A hand-guided ultrasound probe has a metal core and two grip shells. Between the shells runs a gap, front and back, which this piece fills and closes.

- The core is 36 mm across. At its lower end is a 72 mm flange, 4.5 mm thick, with a nose of the same diameter below.
- Four M3 cap screws stand on top of the flange, on a 59 mm circle.
- The shells' edges leave 12.4 mm between them. Their outer radius is 38 mm at the top, 28 mm at the waist and 37 mm at the lower end, over a length of 128 mm that ends 5.5 mm above the flange.
- A clamp screw, 124.5 mm above the flange, must stay reachable from one side.
- A balloon's bead sits on the nose, 8.5 mm below the flange's top. Stay above it.
- The seams must take sealant, because gel and disinfectant reach them.
- 20 a year.

Two curved strips and a ring could be three parts, but then the joints between them would need sealing too. Sintered nylon makes them in one, without tooling, and follows the changing grip profile.

The strips are 12 mm wide, which leaves 0.2 mm on each side for sealant. They lie 0.3 mm under the shells' surface. At the waist they are 9.5 mm thick, between the grip's outline and the 36.4 mm bore for the core.

At the bottom they join a girdle 78 mm across. Its 72.4 mm bore drops over the flange and the top of the nose, so it covers that joint as well, and it ends where the bead begins. Between the strips, the girdle's top lies 5.3 mm above the flange, which leaves 0.2 mm for sealant under the shells' lower ends. At 5.5 mm it would touch them and leave that seam no room.

Four pockets, 6.5 mm wide and 3.5 mm deep, make room for the 3 mm high screw heads. A 6 mm hole through one strip lets the key reach the clamp screw. Left open, it would let gel and disinfectant run in and through the 0.2 mm between strip and core to behind the shells. So a soft silicone plug, 6.5 mm across and 10 mm long, is pushed in flush once the screw is tight, with its outer end cut to the grip's slope. To reach the screw again, the plug is pulled out with a hook, which tears it, and a new one goes in.

The model, in FreeCAD:

```python
"""Probe frame."""

import math
import FreeCAD as App
import Part
from FreeCAD import Vector

PROBE = [(38, -181), (37, -189), (30, -204), (28, -222), (28, -270), (31, -294), (37, -309)]
STRIPE, GIRDLE_R, GIRDLE_LOW, NOSE_TOP, TIP, CORE_D, CORE_FLANGE, NOSE_PCD = 12, 39, -323, -319, -366, 36, 72, 59
PROBE_SCREW_Z = -190


def polar(r, degrees):
    return r * math.cos(math.radians(degrees)), r * math.sin(math.radians(degrees))


def circle_of(count, pcd, first=0):
    return [polar(pcd / 2, first + 360 * k / count) for k in range(count)]


def turned(profile):
    """Revolves a face, or points (r, z), about z."""
    if isinstance(profile, list):
        points = [Vector(r, 0, z) for r, z in profile]
        profile = Part.Face(Part.makePolygon(points + points[:1]))
    return profile.revolve(Vector(0, 0, 0), Vector(0, 0, 1), 360)


def rod(d, z0, z1, x=0, y=0):
    return Part.makeCylinder(d / 2, z1 - z0, Vector(x, y, z0))


def curve_to_axis(points, inset):
    """Half a section for revolving: a smooth curve down through points (r, z), moved in by inset and closed along the axis."""
    points = [Vector(r, 0, z) for r, z in points]
    tips = [points[0] + Vector(-inset, 0, 0)]
    for before, p, after in zip(points, points[1:], points[2:]):
        way = (after - before).normalize()
        tips.append(p + Vector(way.z, 0, -way.x) * inset)
    tips.append(points[-1] + Vector(-inset, 0, 0))
    curve = Part.BSplineCurve()
    curve.interpolate(tips)
    closing = Part.makePolygon([tips[-1], Vector(0, 0, tips[-1].z), Vector(0, 0, tips[0].z), tips[0]])
    return Part.Face(Part.Wire([curve.toShape()] + closing.Edges))


CORE_SHOULDER = NOSE_TOP + 4.5
GIRDLE_TOP = PROBE[-1][1] - 0.2                          # leaves room for sealant under the shells' lower ends
NOSE_SCREWS = circle_of(4, NOSE_PCD, 45)


def make_probe_frame():
    """The girdle and the two spines that the shells close against; polyurethane sealant fills the seams. The top of the core's flange lies at z = -314.5."""
    spines = turned(curve_to_axis(PROBE, 0.3))
    spines = spines.fuse(rod(2 * PROBE[-1][0] - 0.6, GIRDLE_TOP - 1, PROBE[-1][1]))       # leads the spines down into the girdle
    spines = spines.common(Part.makeBox(STRIPE, 100, -TIP, Vector(-STRIPE / 2, -50, TIP)))

    girdle = turned([(20, GIRDLE_TOP), (GIRDLE_R - 1, GIRDLE_TOP), (GIRDLE_R, GIRDLE_LOW), (CORE_FLANGE / 2 + 0.2, GIRDLE_LOW), (CORE_FLANGE / 2 + 0.2, CORE_SHOULDER), (20, CORE_SHOULDER)])
    rim = [e for e in girdle.Edges if isinstance(e.Curve, Part.Circle) and abs(e.Curve.Radius - (GIRDLE_R - 1)) < 1e-4]
    girdle = girdle.makeFillet(1.5, rim)

    part = girdle.fuse(spines).removeSplitter()
    part = part.cut(rod(CORE_D + 0.4, TIP, 0))
    for x, y in NOSE_SCREWS:
        part = part.cut(rod(6.5, CORE_SHOULDER, CORE_SHOULDER + 3.5, x, y))
    part = part.cut(Part.makeCylinder(3, 50, Vector(0, 0, PROBE_SCREW_Z), Vector(0, 1, 0)))     # for the clamp screw's key; a silicone plug closes it
    return part.removeSplitter()


result = make_probe_frame()
Part.show(result)
```
